Top piece of a lifting column: the customer's camera or gripper plate bolts to it with four M5 screws on a 40 mm square.

It sits on the innermost tube, 40 mm square outside with 1.5 mm walls. Count heights from that tube's rim. Inside the tube a bonded insert has M3 threads facing front and back, at x ±10, 4 mm below the rim. The next tube's collar is 13 mm below the rim when the column is closed, and we mustn't touch it.

The payload is 5 kg with its centre 150 mm off the axis, 7.4 N m, or 7 kg centred. The weight should rest on the tube's rim, not hang on the small screws, whatever the drilling scatter. It is the face that the customer sees. Dry indoor use, 200 a year.

The load face needs flatness and good M5 threads, so I mill the cap from 6061-T6 and anodise it black. It is 55 mm square, which leaves metal round the 40 mm hole pattern, and 17 mm tall.

A pocket of 40.2 mm, 9 mm deep, drops over the tube until the 8 mm top rests on the rim. The lower edge then stays 4 mm above the collar.

The M5 holes fall on the pocket's corners. Drilled right through, they also clear the corners that the cutter leaves round. The customer's screws may enter 8 mm at most, or they would meet the tube.

Two M3 screws each at front and back clamp the walls to the insert. Their holes are slots with 1 mm of play in height, so the cap can settle on the rim before they are tightened, and the weight bypasses them. They still help to hold the cap against the overhang's tipping. Recesses 3.2 mm deep sink the heads.

CAD program (CadQuery, mm):

```python
"""Cap. z = 0 is its lower edge, 9 mm below the tube's rim; CLOSED_HEIGHT and CAP_SCREW_Z count from the floor, with the column closed.
The load holes are drilled right through, and so relieve the pocket's corners."""

import cadquery as cq

CLOSED_HEIGHT = 405
SMALL_EDGE = 0.3
SLIP = 0.2  # play across a plug in its tube, and a tube in its socket
TAP_DRILL = {3: 2.5, 4: 3.3, 5: 4.2}
CLEARANCE = {3: 3.4, 4: 4.5, 5: 5.5}
TUBE_W = (70, 60, 50, 40)
CAP_W, CAP_H, CAP_R = 55, 17, 3
CAP_TOP = 8
PLUG_R = 2  # corners of all that fits inside a tube
CAP_SCREW_PITCH, CAP_SCREW_Z, CAP_SLOT_W, CAP_SLOT_PLAY = 20, 393, 6, 1
CAP_SLOT_DEPTH = 3.2
CAP_POCKET = (TUBE_W[3] + SLIP, PLUG_R + SLIP / 2)  # width, corner radius
LOAD_PITCH, LOAD_THREAD = 40, 10  # load face: four M5, for screws that enter 8 at most
SIDES = (0, 90, 180, 270)
FRONT_BACK = SIDES[::2]


def rounded_block(width, height, radius):
    """A square block on z = 0 with rounded upright edges."""
    return cq.Workplane("XY").box(width, width, height, centered=(True, True, False)).edges("|Z").fillet(radius)


cap = rounded_block(CAP_W, CAP_H, CAP_R).faces("<Z or >Z").edges().chamfer(SMALL_EDGE)

pocket_reach = CAP_POCKET[0] / 2 + 1
cap = (
    cap.cut(rounded_block(CAP_POCKET[0], CAP_H - CAP_TOP, CAP_POCKET[1]))
    .faces("<Z")
    .edges(cq.selectors.BoxSelector((-pocket_reach, -pocket_reach, -1), (pocket_reach, pocket_reach, 1)))
    .chamfer(SMALL_EDGE)
)

cap = (
    cap.copyWorkplane(cq.Workplane("XY", origin=(0, 0, CAP_H)))
    .rarray(LOAD_PITCH, LOAD_PITCH, 2, 2)
    .cboreHole(TAP_DRILL[5], 5, LOAD_THREAD)
)

for width, depth in ((CAP_SLOT_W, CAP_SLOT_DEPTH), (CLEARANCE[3], CAP_TOP)):
    slots = (
        cq.Workplane("XZ", origin=(0, -CAP_W / 2, CAP_SCREW_Z - CLOSED_HEIGHT + CAP_H))
        .rarray(CAP_SCREW_PITCH, 1, 2, 1)
        .slot2D(CAP_SLOT_PLAY + width, width, 90)
        .extrude(-depth)
    )
    for side in FRONT_BACK:
        cap = cap.cut(slots.rotate((0, 0, 0), (0, 0, 1), side))

result = cap
```
